- Closes the open back of a projector's white ABS arm, and makes the arm stiffer.
- Datum: the ball's upright axis (x toward the back) and the table.
- Arm outline: 20 mm radius round the pivot, 68.5 mm up, widening by 3.5 degrees a side toward the foot.
- The arm's rim, 1.6 mm thick, ends at x = 53. Below 25.5 mm it curves forward at 21 mm radius to the base ring, 44.3 mm in radius.
- Five ribs, 7 mm apart, end at x = 55.5. The arm's front skin lies between x = 50 and 51.8.
- Two 2.2 mm holes on the centre line, 82.5 and 17 mm up, in bosses that end at x = 54 and 52; each is 2.3 mm deep.
- The pivot screw turns with the ball. Its head, 5.7 mm across, reaches x = 56.95 and must stay within reach of a key.
- The arm bends under 2.5 N m.
- 100,000 a year.

Bending pulls on the back of the arm, so this is a working skin as much as a lid. I mould it in ABS, like the arm, so that the two can be cemented along rim and ribs.

The wall is 1.4 mm, with its outer face at x = 57. That leaves 0.1 mm for cement over the ribs. The middles of the two skins are 5.4 mm apart, so 2.5 N m puts about 460 N into the cover. Across the screw hole, where some 33 × 1.4 mm is left, that is 10 MPa, well within ABS.

The hole is 7 mm wide, since the screw head stands inside the cover's thickness and turns with the ball. Two 2 mm dowels place the cover while the cement sets. The back edge is rounded at 3.7 mm. The shape draws straight off along the pivot's axis, so the mould needs no slides.

The part in FreeCAD (millimetres):

```python
"""Arm cover. Cemented to rim and ribs, it closes the arm to a box; the hole lets a key reach the pivot screw"""

import math
import FreeCAD as App
import Part
from FreeCAD import Vector

CENTRE_Z = 68.5
DRAFT = 1
BASE_R = 44.3
BASE_Z = 0.5
STAND_X = 50
HUB_R = 20
STAND_TAPER = 3.5
BEND_R = 25.5
BACK_X, BACK_R, COVER_DEPTH, COVER_WALL = 57, 25, 4, 1.4  # the arm's back
COVER_PINS = [(54, CENTRE_Z + 14), (52, 17)]
SLOPE = math.tan(math.radians(DRAFT))


def pin(x, z, r, tip, root):
    """Drafted post along X, of radius r at the height tip."""
    root_r = r + abs(root - tip) * SLOPE * 0.6
    return Part.makeCone(r, root_r, root - tip, Vector(x + tip, 0, z), Vector(1, 0, 0))


def behind(x, r, inset):
    """All that lies behind and under an upright at x which bends at radius r into the base; inset moves the face back."""
    z = BASE_Z + r
    arc_r = r + inset
    diagonal = arc_r * math.sqrt(0.5)
    start = Vector(x - r, -40, z - arc_r)
    end = Vector(x + inset, -40, z)
    bend = Part.Arc(start, Vector(x - r + diagonal, -40, z - diagonal), end).toShape()
    lines = Part.makePolygon([
        end,
        Vector(x + inset, -40, 110),
        Vector(90, -40, 110),
        Vector(90, -40, -20),
        Vector(x - r, -40, -20),
        start,
    ])
    return Part.Face(Part.Wire([bend] + lines.Edges)).extrude(Vector(0, 80, 0))


def outline(x, r):
    """The upright's section at x, of radius r around the pivot."""
    angle = math.radians(STAND_TAPER)
    hub_y, hub_z = r * math.cos(angle), CENTRE_Z + r * math.sin(angle)
    foot_y, foot_z = hub_y + 80 * math.sin(angle), hub_z - 80 * math.cos(angle)
    right, left = Vector(x, hub_y, hub_z), Vector(x, -hub_y, hub_z)
    hub = Part.Arc(right, Vector(x, 0, CENTRE_Z + r), left).toShape()
    lines = Part.makePolygon([left, Vector(x, -foot_y, foot_z), Vector(x, foot_y, foot_z), right])
    return Part.Wire([hub] + lines.Edges)


def upright(inset):
    """The arm's outline: round at the pivot, wider at the foot, drafted toward the back."""
    r = HUB_R + 0.3 - inset
    x = STAND_X - BEND_R - 2
    back_r = r - 40 * math.tan(math.radians(0.6))
    return Part.makeLoft([outline(x, r), outline(x + 40, back_r)], True, True)


def base_disc(inset, top):
    r = BASE_R - inset
    disc = Part.makeCone(r, r - (top - BASE_Z) * SLOPE, top - BASE_Z, Vector(0, 0, BASE_Z))
    # the seam lies away from the arm
    return disc.rotated(Vector(0, 0, 0), Vector(0, 0, 1), 180)


def faces_back(face):
    u0, u1, v0, v1 = face.ParameterRange
    return face.normalAt((u0 + u1) / 2, (v0 + v1) / 2).x > 0.3


def arm_back(inset):
    """The arm's rounded back, set in."""
    front = Part.makeBox(40, 300, 300, Vector(BACK_X - BACK_R + 2 - 40, -150, -150))
    body = upright(inset).cut(behind(BACK_X, BACK_R, -inset)).cut(front)
    edges = [
        e
        for face in body.Faces
        if faces_back(face)
        for e in face.Edges
        if abs(e.CenterOfMass.y) > 10 or e.CenterOfMass.z > CENTRE_Z
    ]
    return body.makeFillet(COVER_DEPTH - 0.3 - inset, edges)


cover = (
    arm_back(0)
    .common(behind(BACK_X, BACK_R, -COVER_DEPTH))
    .cut(arm_back(COVER_WALL))
    .cut(base_disc(-0.2, 30))
)
for x, z in COVER_PINS:
    cover = cover.fuse(pin(x, z, 1, -2, 5).cut(behind(BACK_X, BACK_R, -0.5)))

key_hole = Part.makeCylinder(3.5, COVER_WALL, Vector(BACK_X - COVER_WALL, 0, CENTRE_Z), Vector(1, 0, 0))

result = cover.cut(key_hole)
Part.show(result)
```
